Close the wide, low mouth in the front of a mower's hood with something that lets air through and keeps brush out. It goes in from behind, against the hood's inner face.

The datum lies in line with the hood's chin, where its two outer flats would meet, at the middle and 36 mm below the hood's lower edge. The chin leans back by 2.9°, and the hood's wall is 3 mm thick. The opening is symmetric. Its corners on each side are, out and straight up: (264, 49), (250, 95), (124, 106) and (74, 92) mm. Seen from above, the chin is rounded for about 20 mm to each side of the middle. From there it runs flat and sweeps back by 11.3° until about 230 mm out, where it starts to curve further back. At the opening's lower corners its inner face lies 58 mm behind the chin's line.

Branches press on it as the mower drives into scrub; sticks thicker than 4 mm must not pass. Make 200 a year.

The inner face is two flats with a round middle, and sheet can follow that with four gentle folds. I laser-cut 1 mm DC01 and bend it at 24 and 232 mm along each side from the middle. The short middle flat bridges the chin's rounding. The outer tabs turn back another 7° and end 269 mm out, past the opening's corners. The hood curves away slowly there: at 13° the tabs would stand over 4.5 mm off it at the opening's ends, where sticks over 4 mm could slip past them and the adhesive would not reach. At 7° it has 2 to 2.5 mm to fill there.

The sheet stands from 41 to 113 mm up the chin, so it laps the lower edge by 8 mm for the adhesive. Its top runs straight. A dip that follows the mouth's upper edge would leave no lap to glue for about 130 mm to each side, and branches could push the top back off the hood. A straight top at 108 mm would lap the mouth's two upper corners, which lie 107.5 mm up the chin, by less than 1 mm; at 113 mm it laps them by about 5 mm, and the edge in the middle by about 20 mm. The hood starts to curve back at about 108 mm, by about 0.2 mm up to the sheet's top. I therefore set the flats 0.3 mm behind the hood's inner face, and the adhesive fills the gap.

The slots are 3 mm wide at 7 mm pitch, 13 on each side. They lie in two groups with an upright bar between, which keeps them short and the strips stiff against branches. All stay on the flats, because a slot across a fold would distort as it is bent.

The part in build123d (millimetres):

```python
"""Mouth grille. Its origin is the brief's datum; z runs up the chin, which leans back by 2.9°, and y points into the hood."""

import math
from build123d import *

SIDES = (1, -1)  # left, right
X, Y, Z = Vector(1, 0, 0), Vector(0, 1, 0), Vector(0, 0, 1)


def top_view(z):
    return Plane.XY.offset(z)


def facing(origin, normal):
    """A slanted sketch plane whose first axis is level."""
    return Plane(origin, x_dir=Z.cross(Vector(normal)), z_dir=normal)


def polar(centre, radius, degrees):
    return centre[0] + radius * math.cos(math.radians(degrees)), centre[1] + radius * math.sin(math.radians(degrees))


def both_sides(half):
    """The whole of a symmetric run of points."""
    return [(-p[0], *p[1:]) for p in half[::-1] if p[0]] + list(half)


def eased(corners, radii, closed=True):
    """A wire of straights with an arc of the given radius at each corner."""
    stops, edges = [], []
    for a, b, c, r in zip(corners[-1:] + corners, corners, corners[1:] + corners[:1], radii):
        back, on = (a - b).normalized(), (c - b).normalized()
        half = math.radians(back.get_angle(on)) / 2
        reach = r / math.tan(half) if r else 0
        stops.append((b + back * reach, b + on * reach))
        if r:
            edges.append(Edge.make_three_point_arc(stops[-1][0], b + (back + on).normalized() * (r / math.sin(half) - r), stops[-1][1]))
    edges += [Edge.make_line(p[1], q[0]) for p, q in zip(stops, stops[1:] + stops[:closed]) if (p[1] - q[0]).length > 1e-6]
    return Wire(edges)


def outline(points, radius=0):
    """A face from corners (u, v) or (u, v, radius)."""
    face = Face(eased([Vector(p[:2]) for p in points], [p[2] if len(p) > 2 else radius for p in points]))
    return face if face.normal_at().Z > 0 else -face


def slot(a, b, width):
    """A slot whose round ends are centred on a and b."""
    along = (Vector(b) - Vector(a)).normalized() * width / 2
    across = Z.cross(along)
    return outline([tuple(p)[:2] for p in (Vector(a) - along - across, Vector(b) + along - across, Vector(b) + along + across, Vector(a) - along + across)], width / 2)


def folded(points, thickness, radius):
    """Section of a bent sheet that lies left of the points; a third number is another inside radius."""
    line = [Vector(p[:2]) for p in points]
    left = [Z.cross((b - a).normalized()) for a, b in zip(line, line[1:])]
    near, far = [], []
    for p, at, m, n in zip(points, line, left[:1] + left, left + left[-1:]):
        turn, inside = m.cross(n).Z, p[2] if len(p) > 2 else radius
        radii = (0, 0) if abs(turn) < 1e-9 else (inside + thickness, inside) if turn > 0 else (inside, inside + thickness)
        near.append((at.X, at.Y, radii[0]))
        far.append((*tuple(at + (m + n) * thickness / (1 + m.dot(n)))[:2], radii[1]))
    return outline(near + far[::-1])


def pad(plane, depth, faces, holes=(), mode=Mode.ADD, taper=0):
    """Sketches the faces less the holes on the plane, and extrudes them into the piece that is being built."""
    with BuildSketch(plane) as sketch:
        add(faces)
        if holes:
            add(holes, mode=Mode.SUBTRACT)
    return extrude(sketch.sketch, amount=depth, dir=plane.z_dir, taper=taper, mode=mode)


def pierce(plane, depth, faces):
    pad(plane, depth, faces, mode=Mode.SUBTRACT)


HOOD_WALL = 3
SKIRT_X, SKIRT_Z, FLANK_DRAFT = 318, 440, 2.6


def flank(y, z):
    """A point of the hood's flat side."""
    return SKIRT_X - (z - SKIRT_Z) * math.tan(math.radians(FLANK_DRAFT)), y, z


HOOD_RIBS = [
    [(0, 1140, 966), (108, 1140, 961), (138, 1140, 945), (250, 1140, 926), flank(1140, 840), flank(1140, 440)],
    [(0, 900, 974), (108, 900, 969), (138, 900, 951), (250, 900, 932), flank(900, 832), flank(900, 440)],
    [(0, 650, 945), (104, 650, 940), (134, 650, 921), (242, 660, 904), flank(660, 820), flank(680, 440)],
    [(0, 420, 897), (90, 425, 893), (120, 430, 874), (238, 440, 866), flank(450, 808), flank(520, 440)],
    [(0, 218, 826), (56, 223, 822), (84, 228, 800), (244, 256, 800), (284, 282, 786), (315, 440, 440)],
    [(0, 172, 722), (48, 179, 722), (88, 200, 722), (256, 226, 718), (287, 256, 712), (313, 400, 436)],
    [(0, 139, 604), (76, 151, 604), (128, 176, 604), (260, 203, 594), (292, 230, 590), (311, 370, 426)],
    [(0, 128, 568), (75, 143, 568), (135, 155, 568), (265, 181, 568), (295, 211, 562), (310, 352, 412)],
    [(0, 122, 448), (80, 138, 448), (140, 150, 448), (270, 176, 448), (300, 206, 440), (310, 338, 390)]]
GRILLE_T, MESH_SLOT, MESH_PITCH = 1, 3, 7
CHIN = Plane(HOOD_RIBS[-1][0], x_dir=X, z_dir=Vector(HOOD_RIBS[-2][0]) - Vector(HOOD_RIBS[-1][0]))  # z runs up the chin

sweep_back = math.degrees(math.atan2(*tuple(CHIN.to_local_coords(Vector(HOOD_RIBS[-1][3])))[1::-1]))
apex = (0, (HOOD_WALL + 0.3) / math.cos(math.radians(sweep_back)))  # 0.3 for the adhesive: the hood curves in by 0.2 at the sheet's top
knee = polar(apex, 232, sweep_back)
with BuildPart() as mesh:
    pad(top_view(41), 72, folded(both_sides([polar(apex, 24, sweep_back), knee, polar(knee, 44, sweep_back + 7)]), GRILLE_T, 1))
    for s in SIDES:
        wing = facing((*apex, 0), (-Y).rotate(Axis.Z, s * sweep_back)).offset(-5)
        pierce(wing, 10, [slot((s * u, v), (s * (u + 88), v), MESH_SLOT) for u, top in ((34, 90), (132, 100)) for v in range(53, top, MESH_PITCH)])

result = mesh.part
```
